The elbow housing links a robot's upper arm to its rolling forearm; it turns in a fork 124 mm wide and contains the elbow's motor and the roll axis's motor and belt, reached from above. From the elbow axis and the fork's middle, a drive adapter (106 mm pilot, twelve M4 on 118 mm) seats 49 mm to the near side, and a hollow journal (96 mm pilot, eight M4 on 107 mm) 51 mm to the far side. The roll axis lies 35 mm higher: its 80 mm reducer, with twelve M3 on 74 mm, seats 145 mm ahead, a 110 mm collar, with six M4 and, on the far side, a 4 mm dowel on 95 mm, 162 mm ahead, and its motor's mount slides sideways on a level 5 mm above the elbow axis, held by three M4 22 mm to the near side, 75, 89 and 103 mm ahead; an earth lug takes a fourth in that line, 60 mm ahead; a cover closes the top with six M4, 44 mm to each side at 120 mm ahead, 48 mm at 40 mm ahead and 24 mm at 40 mm behind; at 192 degrees up, a pad on the arm, then 109 mm below the axis, 64 mm behind and 52 mm to the far side, must stop the housing against 207 N m from drive and load together. The yearly need is 300.

I cast this in A356 in sand: a drum across the fork and a box leading forward, with 4.5 mm walls round one cored room.

The drum is about 134 mm across. Its faces lie 60 mm from the middle, which leaves 2 mm to each cheek. Both hub flanges are 10 mm thick, 2.5 diameters of thread for M4. Two ribs, 13 mm thick, join them and feed the near flange in casting. The reducer's bulkhead is 9 mm thick, three diameters of M3.

The top is open from a level face 75 mm above the elbow axis, so motor and belt go in from above. The mount slides on a milled shelf along a rib, 7 mm thick and 6 mm high, that keeps it square.

For the stop, a lug of 24 × 12 mm rises 18 mm above that face. At the end of travel the pad bears about 65 mm from the axis, so it pushes with 207 / 0.065 = 3.2 kN.

The model, in CadQuery:

```python
"""Elbow housing."""

import math
import cadquery as cq

ELBOW_RISE = 35
DRAFT = 1.5
STOCK = 2
LEAD = 0.5
PRESS = 0.02
PITCH = {3: 0.5, 4: 0.7}

# The strain wave reducer of the roll axis
GEAR_4_OUTER, GEAR_4_CIRCLE, GEAR_4_COUNT, GEAR_4_SCREW, GEAR_4_COVER_D = 80, 74, 12, 3, 48

# The hub of the forked joint along y: adapter on the near side, trunnion on the far side
HUB = 60
HUB_SCREW = 4
ADAPTER_D, ADAPTER_CIRCLE, ADAPTER_PILOT, ADAPTER_SCREWS = 125, 118, 106, 12
TRUNNION_D, TRUNNION_CIRCLE, TRUNNION_PILOT, TRUNNION_SCREWS = 119, 107, 96, 8
NEAR_SHOULDER, FAR_SHOULDER = -49, 51

ELBOW_ROWS = (
    (-165, -20, 90, 55, 55, 54, 54, 28, 28), (-140, -21, 95, 56, 56, 50, 46, 24, 22), (-110, -22, 100, 57, 57, 44, 36, 18, 14),
    (-86, -25, 102, 57, 57, 36, 33, 14, 8), (-66, -33, 103, 57, 57, 26, 32, 12, 5), (-45, -42, 103, 57, 57, 18, 32, 11, 4),
    (-15, -48, 103, 57, 57, 14, 32, 11, 4), (8, -48, 102, 57, 57, 14, 32, 11, 4), (30, -42, 95, 57, 57, 14, 30, 11, 4),
    (50, -30, 82, 56, 56, 16, 28, 11, 4), (65, -14, 63, 51, 51, 18, 25, 11, 4), (73, 2, 44, 39, 39, 15, 17, 11, 4), (75, 13, 31, 25, 25, 7, 7, 11, 4))
ZERO_SLOT = (8, 4, 2)  # length, width and depth. At an axis's zero a 4 mm key lies in the slots on both sides of its seam
ZERO_3 = 64.5
ZERO_LONG = 5
FEED_WAYS = (30, 150)
ELBOW_FEED = (121, 13)
ELBOW_WALL, ELBOW_R, ELBOW_FRONT, ELBOW_SPLIT, ELBOW_COVER_START = 4.5, 67, -162, 75, -128
ELBOW_ROOM_END = 61  # the core ends here, so that its rim keeps the wall under the sloping tail
ELBOW_COVER_SCREWS = [(x, s * y) for x, y in ((-120, 44), (-40, 48), (40, 24)) for s in (-1, 1)]
ELBOW_LUG, ELBOW_LUG_LONG, ELBOW_LUG_WIDE, ELBOW_LUG_SLOPE = (-89, 43, 93), 24, 12, 11.5  # it stands up through a notch in the cover's far rim
SEAT_4 = -145
BULKHEAD = 9
COLLAR_CIRCLE = 95
SHELF = 5
SHELF_WIDE = 56
MOUNT_4_FRONT = -111
MOUNT_4_SCREWS = [(x, -22) for x in (-103, -89, -75)]
SHELF_RIB = (7, 6)
ELBOW_EARTH = (-60, -22)
ELBOW_FLANGE = 10


def sin(angle):
    return math.sin(math.radians(angle))


def cos(angle):
    return math.cos(math.radians(angle))


def tan(angle):
    return math.tan(math.radians(angle))


def hub_turn(profile):
    """The solid that a half section of (diameter, y) sweeps about the hub's axis."""
    return cq.Workplane("XY").polyline([(d / 2, y) for d, y in profile]).close().revolve(360, (0, 0), (0, 1))


def roll_turn(profile):
    """The solid that a half section of (diameter, x) sweeps about the roll axis."""
    return (cq.Workplane("XY", origin=(0, 0, ELBOW_RISE))
            .polyline([(x, d / 2) for d, x in profile]).close().revolve(360, (0, 0), (1, 0)))


def block(x, y, z):
    return cq.Workplane("XY", origin=(x[0], y[0], z[0])).box(x[1] - x[0], y[1] - y[0], z[1] - z[0], centered=False)


def pad(at, size, high):
    """A rounded rectangle extruded upward."""
    long, wide, r = size
    return cq.Workplane("XY", origin=at).box(long, wide, high, centered=(True, True, False)).edges("|Z").fillet(r)


def blind_holes(plane, spots, d, depth, drill_d, drill_depth):
    """Blind tapped or reamed holes, which are drilled a little deeper."""
    shape = (cq.Workplane("XZ")
             .polyline([(0, 0), (d / 2, 0), (d / 2, -depth), (drill_d / 2, -depth), (drill_d / 2, -drill_depth),
                        (0, -drill_depth - drill_d / 2 * tan(20))])
             .close().revolve(360, (0, 0), (0, 1)).val())
    return cq.Workplane(plane).pushPoints(spots).eachpoint(lambda loc: shape.moved(loc), True)


def arc(p, a, q, b):
    """An arc from p to q that leaves at the heading a and arrives at the heading b."""
    pull = math.dist(p, q) / 3 / math.cos(math.radians(b - a) / 4) ** 2
    return [p, (p[0] + pull * cos(a), p[1] + pull * sin(a)), (q[0] - pull * cos(b), q[1] - pull * sin(b)), q]


def corner(high, wide, r, crown, belly):
    """Where a corner of radius r meets the crowned end and the bellied side of a section, from the section's middle."""
    a, b, c, d = sin(crown) - sin(DRAFT), 1 - cos(belly), cos(DRAFT) - cos(crown), sin(belly)
    u, v = wide - r * (cos(belly) - sin(crown)), high - r * (cos(crown) - sin(belly))
    end, side = (u * d - b * v) / (a * d - b * c), (a * v - c * u) / (a * d - b * c)
    return (end * a, high - end * c), (wide - side * b, side * d)


def section(row):
    """The closed outline of one row. Its halves lean in from y = 0, where the moulds part."""
    at, low, high, near, far, r_low, r_high, crown, belly = row
    mid, half, edges = (low + high) / 2, (high - low) / 2, []
    for way, wide in ((-1, near), (1, far)):
        (p, q), (t, s) = (corner(half, wide, r, crown, belly) for r in (r_high, r_low))
        knots = [((0, half), -DRAFT), (p, -crown), (q, belly - 90), ((s[0], -s[1]), -90 - belly), ((t[0], -t[1]), crown - 180), ((0, -half), DRAFT - 180)]
        for start, end in zip(knots, knots[1:]):
            edges.append(cq.Edge.makeBezier([cq.Vector(at, way * y, mid + h) for y, h in arc(*start, *end)]))
    return cq.Wire.assembleEdges(edges)


def faired(rows, wall=0):
    """Rows at even steps on a fair curve through the given ones; with a wall, the rows of the room inside."""
    steps = [math.hypot(b[0] - a[0], max(abs(v - u) for u, v in zip(a[1:5], b[1:5]))) for a, b in zip(rows, rows[1:])]
    rates = [[(v - u) / h for u, v in zip(a, b)] for a, b, h in zip(rows, rows[1:], steps)]
    slopes = [rates[0], *([2 * p * q / (p + q) if p * q > 0 else 0 for p, q in zip(a, b)] for a, b in zip(rates, rates[1:])), rates[-1]]
    out, count = [], min(max(round(sum(steps) / 11), 12), 30)
    for i in range(count):
        s, k = i * sum(steps) / (count - 1), 0
        while k < len(steps) - 1 and s > steps[k]:
            s, k = s - steps[k], k + 1
        t, h = s / steps[k], steps[k]
        out.append([(1 + 2 * t) * (1 - t) ** 2 * a + t * (1 - t) ** 2 * h * p + t * t * (3 - 2 * t) * b + t * t * (t - 1) * h * q
                    for a, b, p, q in zip(rows[k], rows[k + 1], slopes[k], slopes[k + 1])])
    out = [out[0], *([(u + 6 * v + w) / 8 for u, v, w in zip(*three)] for three in zip(out, out[1:], out[2:])), out[-1]]
    inner = []
    for k, row in enumerate(out):
        a, b = out[max(k - 1, 0)], out[min(k + 1, count - 1)]
        thick = [wall * (min(math.hypot(1, (b[i] - a[i]) / (b[0] - a[0])), 2.5) if 0 < k < count - 1 else 1) for i in range(1, 5)]
        low, high, near, far = row[1] + thick[0], row[2] - thick[1], row[3] - thick[2], row[4] - thick[3]
        inner.append((row[0], low, high, near, far, *(min(max(r - max(thick), min(r, 3)), near, far, (high - low) / 2) for r in row[5:7]), *row[7:]))
    return inner


def elbow_skin(wall=0):
    """A smooth solid through the rows along x."""
    rows = faired(ELBOW_ROWS if not wall else ELBOW_ROWS[:-2], wall)
    return cq.Workplane(obj=cq.Solid.makeLoft([section(row) for row in rows]))


def hub_cores(room):
    """Leaves the hub's two flanges and the ribs between them standing in its room, and cores their bores and recesses."""
    outer = 2 * ELBOW_R - 3
    room = room.cut(cq.Workplane("XZ", origin=(0, NEAR_SHOULDER + ELBOW_FLANGE, 0)).circle(outer / 2).extrude(60))
    room = room.cut(cq.Workplane("XZ", origin=(0, FAR_SHOULDER - ELBOW_FLANGE, 0)).circle(outer / 2).extrude(-60))
    circle, thick = ELBOW_FEED
    ribs = (cq.Workplane(cq.Plane(origin=(0, NEAR_SHOULDER, 0), xDir=(1, 0, 0), normal=(0, 1, 0)))
            .polarArray(circle / 2 + thick / 2, FEED_WAYS[0], FEED_WAYS[1] - FEED_WAYS[0], 2)
            .slot2D(2 * thick, thick).extrude(FAR_SHOULDER - NEAR_SHOULDER))
    room = room.cut(ribs)
    for way, pilot, recess, shoulder in ((-1, ADAPTER_PILOT, ADAPTER_D, -NEAR_SHOULDER), (1, TRUNNION_PILOT, TRUNNION_D, FAR_SHOULDER)):
        bore, mouth = pilot - 2 * STOCK, recess - 2 * STOCK - 4
        floor, step, end = way * (shoulder - ELBOW_FLANGE - 1), way * (shoulder + STOCK), way * (HUB + 3)
        room = room.union(hub_turn([(0, floor), (bore, floor), (bore, step), (mouth, step), (mouth, end), (0, end)]))
    return room


def elbow_outside():
    part = elbow_skin()
    steps = [(y, ELBOW_COVER_START + stock, ELBOW_SPLIT + stock) for y, stock in ((-70, 1.5), (0, 3.2), (70, 1.5))]
    part = part.cut(cq.Solid.makeLoft(
        [cq.Wire.makePolygon([(x, y, z), (100, y, z), (100, y, 130), (x, y, 130)], close=True) for y, x, z in steps], True))
    wide = HUB + STOCK
    part = part.union(hub_turn([(0, -wide), (2 * ELBOW_R - 1.5, -wide), (2 * ELBOW_R + 1.5, 0), (2 * ELBOW_R - 1.5, wide), (0, wide)]))
    (x, y, z), half = ELBOW_LUG, ELBOW_LUG_LONG / 2 + STOCK
    rise = half * tan(ELBOW_LUG_SLOPE)
    lug = []
    for at, lean in ((y - 6, 0), (y + ELBOW_LUG_WIDE, 0.4)):
        left, right, low, high = x - half + lean, x + half - lean, ELBOW_SPLIT - 9 + lean, z + 0.2 - lean
        lug.append(cq.Wire.makePolygon([(left, at, low), (right, at, low), (right, at, high + rise), (left, at, high - rise)], close=True))
    return part.union(cq.Solid.makeLoft(lug, True))


def elbow_room():
    room = elbow_skin(ELBOW_WALL)
    room = room.cut(block((-200, SEAT_4 + BULKHEAD), (-80, 80), (-80, 130)))
    room = room.cut(block((ELBOW_ROOM_END, 100), (-80, 80), (-80, 130)))
    room = room.cut(block((ELBOW_COVER_START - 3, 100), (-80, 80), (ELBOW_SPLIT - 6, 130)))
    room = room.cut(cq.Workplane("XY", origin=(0, 0, ELBOW_SPLIT)).pushPoints(ELBOW_COVER_SCREWS).circle(6).extrude(-15))
    room = room.union(cq.Workplane("XZ", origin=(0, -45, 0)).circle(ELBOW_R - ELBOW_WALL).extrude(-90))
    rib, pad_y = MOUNT_4_FRONT - SHELF_RIB[0], (-SHELF_WIDE / 2, SHELF_WIDE / 2)
    room = room.cut(block((rib, -53), (-80, 80), (SHELF - 9, SHELF - 2)))
    room = room.cut(block((rib, -55), pad_y, (SHELF - 3, SHELF + STOCK)))
    room = room.cut(block((rib, MOUNT_4_FRONT + STOCK), pad_y, (SHELF, SHELF + SHELF_RIB[1])))
    room = hub_cores(room)
    room = room.union(pad((-51, 0, ELBOW_SPLIT - 10), (150, 75, 12), 30))
    bore, seat = GEAR_4_COVER_D - 4, GEAR_4_OUTER - 2 * STOCK
    return room.union(roll_turn([
        (0, SEAT_4 + BULKHEAD + 1), (bore, SEAT_4 + BULKHEAD + 1), (bore, SEAT_4 - STOCK),
        (seat, SEAT_4 - STOCK), (seat, ELBOW_FRONT - 8), (0, ELBOW_FRONT - 8)]))


part = elbow_outside().cut(elbow_room())

# hub faces, with the recesses and pilots of adapter and trunnion
for way, pilot, recess, shoulder in ((-1, ADAPTER_PILOT, ADAPTER_D + 1, -NEAR_SHOULDER), (1, TRUNNION_PILOT, TRUNNION_D + 1, FAR_SHOULDER)):
    face = 2 * ELBOW_R + 6
    part = part.cut(hub_turn([(d, way * y) for d, y in (
        (0, shoulder - ELBOW_FLANGE - 1), (pilot, shoulder - ELBOW_FLANGE - 1), (pilot, shoulder - LEAD), (pilot + 2 * LEAD, shoulder),
        (recess, shoulder), (recess, HUB), (face, HUB), (face, HUB + STOCK + 1), (0, HUB + STOCK + 1))]))

# adapter screws and trunnion screws
part = part.cut(cq.Workplane("XZ", origin=(0, NEAR_SHOULDER, 0))
                .polarArray(ADAPTER_CIRCLE / 2, 180 / ADAPTER_SCREWS, 360, ADAPTER_SCREWS)
                .circle(HUB_SCREW / 2).extrude(-ELBOW_FLANGE))
part = part.cut(cq.Workplane("XZ", origin=(0, FAR_SHOULDER, 0))
                .polarArray(TRUNNION_CIRCLE / 2, 180 / TRUNNION_SCREWS, 360, TRUNNION_SCREWS)
                .circle(HUB_SCREW / 2).extrude(ELBOW_FLANGE))

# zero slot
reach, wide = ZERO_SLOT[:2]
part = part.cut(cq.Workplane("XZ", origin=(0, -HUB + ZERO_LONG, ZERO_3 + reach / 2))
                .box(wide, reach, ZERO_LONG + 2, centered=(True, True, False)).edges("|Y").fillet(1.9))

# front face, reducer seat and reducer way
part = part.cut(roll_turn([
    (0, SEAT_4 + BULKHEAD + 1), (GEAR_4_COVER_D + 1, SEAT_4 + BULKHEAD + 1), (GEAR_4_COVER_D + 1, SEAT_4),
    (GEAR_4_OUTER, SEAT_4), (GEAR_4_OUTER, ELBOW_FRONT + LEAD), (GEAR_4_OUTER + 2 * LEAD, ELBOW_FRONT),
    (126, ELBOW_FRONT), (126, ELBOW_FRONT - 7), (0, ELBOW_FRONT - 7)]))

# reducer screws
part = part.cut(cq.Workplane(cq.Plane(origin=(SEAT_4, 0, ELBOW_RISE), xDir=(0, 1, 0), normal=(-1, 0, 0)))
                .polarArray(GEAR_4_CIRCLE / 2, 180 / GEAR_4_COUNT, 360, GEAR_4_COUNT)
                .circle(GEAR_4_SCREW / 2).extrude(-BULKHEAD))

# collar screws and collar dowel
front = cq.Plane(origin=(ELBOW_FRONT, 0, ELBOW_RISE), xDir=(0, 1, 0), normal=(-1, 0, 0))
collar = [(COLLAR_CIRCLE / 2 * cos(30 + 60 * k), COLLAR_CIRCLE / 2 * sin(30 + 60 * k)) for k in range(6)]
part = part.cut(blind_holes(front, collar, 4, 10, 4 - PITCH[4], 10 + 2 * PITCH[4]))
part = part.cut(blind_holes(front, [(COLLAR_CIRCLE / 2, 0)], 4 - PRESS, 6, 4 - 0.2, 6 + 1))

# cover face, around the lug
cover = pad((ELBOW_COVER_START + 105, 0, ELBOW_SPLIT), (210, 180, 10), 28)
part = part.cut(cover.cut(pad((ELBOW_LUG[0], ELBOW_LUG[1] + 10, ELBOW_SPLIT), (ELBOW_LUG_LONG, 20, 3), 28)))

# motor shelf
part = part.cut(pad((MOUNT_4_FRONT + 30, 0, SHELF), (60, 74, 8), SHELF_RIB[1] + 1))

# earth stud, cover screws and motor screws
part = part.cut(cq.Workplane("XY", origin=(0, 0, SHELF)).pushPoints([ELBOW_EARTH, *MOUNT_4_SCREWS]).circle(2).extrude(-9))
part = part.cut(blind_holes(cq.Plane.XY(origin=(0, 0, ELBOW_SPLIT)), ELBOW_COVER_SCREWS, 4, 9, 4 - PITCH[4], 9 + 2 * PITCH[4]))

result = part
```
